At 640,000 a year, this is the commonest spacer in a toy robot built from perforated sheet. It slides on an M4 screw or stud and holds its neighbours 4 mm apart: flat sheets at least 10 mm wide, nuts 7 mm across flats, or screw heads 6.2 mm across. On each missile pod it lies on plastic, in a round seat 11.8 mm across; at the ends of the gun barrel it lies inside bent angles, whose bends start 5.8 mm from the stud's axis. On each shin the head of a snap pin, 8.3 mm across, sits beside it, 10 mm from centre to centre. Some copies sit in joints that a child turns by hand, where they rub on the sheet under about 100 N; in fixed places the clamp reaches 250 N, and eight in a row form a gun barrel, so the outside is on show. The robot has a tight weight limit.

PP is light and runs on steel without grease. In steel the same shape would weigh almost nine times as much.

The bore is 4.2 mm, which slides over an M4 thread with little play. The outside is 11.6 mm: that leaves 0.1 mm all round in the missiles' seat, and reaches just to where the angles' bends start. On the shin it clears the pin's head by only 10 - 5.8 - 4.15 = 0.05 mm, less than its play on the screw, so it must be held away from the pin's hole while that screw is tightened.

A plain ring of that size would be 3.7 mm thick and slow to cool. A groove round the outside brings the wall down to 2.3 mm at its root, and gives the barrel its ribs. Two slides in the mould form it.

Each face has a ring sunk 0.5 mm, which leaves a hub 7 mm across and an outer rim. A screw head bears on the hub alone: 250 N / 16.3 mm² = 15 MPa, which PP stands. Against a sheet, the rim bears as well and keeps the roller from tilting. Both faces are alike, so it cannot be fitted the wrong way round.

The part in build123d (millimetres):

```python
"""Roller."""

from build123d import *

ROLLER_D, ROLLER_L, ROLLER_BORE = 11.6, 4, 4.2
ROLLER_ROOT_D, ROLLER_ROOT_W, ROLLER_LIP, ROLLER_EDGE_R = 8.8, 0.6, 1.1, 0.4  # the groove and its two lips
ROLLER_HUB_D, ROLLER_RIM_D, ROLLER_RECESS, ROLLER_RECESS_SLOPE = 7, 9.6, 0.5, 0.2  # the ring sunk into each face


def outline(corners):
    """A sketch through corners (x, y, radius)."""
    with BuildSketch() as sketch:
        Polygon(*[(x, y) for x, y, _ in corners], align=None)
        for x, y, radius in corners:
            if radius:
                fillet(sketch.vertices().sort_by_distance((x, y, 0))[0], radius)
    return sketch.sketch


bore, hub, rim, root, outer = (d / 2 for d in (ROLLER_BORE, ROLLER_HUB_D, ROLLER_RIM_D, ROLLER_ROOT_D, ROLLER_D))
half = [(bore, 0, 0), (hub, 0, 0), (hub + ROLLER_RECESS_SLOPE, ROLLER_RECESS, 0), (rim - ROLLER_RECESS_SLOPE, ROLLER_RECESS, 0), (rim, 0, 0),
        (outer, 0, ROLLER_EDGE_R), (outer, ROLLER_LIP, ROLLER_EDGE_R), (root, (ROLLER_L - ROLLER_ROOT_W) / 2, 0)]
with BuildPart() as roller:
    with BuildSketch(Plane.XZ):
        add(outline(half + [(r, ROLLER_L - z, edge) for r, z, edge in reversed(half)]))
    revolve(axis=Axis.Z)

result = roller.part
```
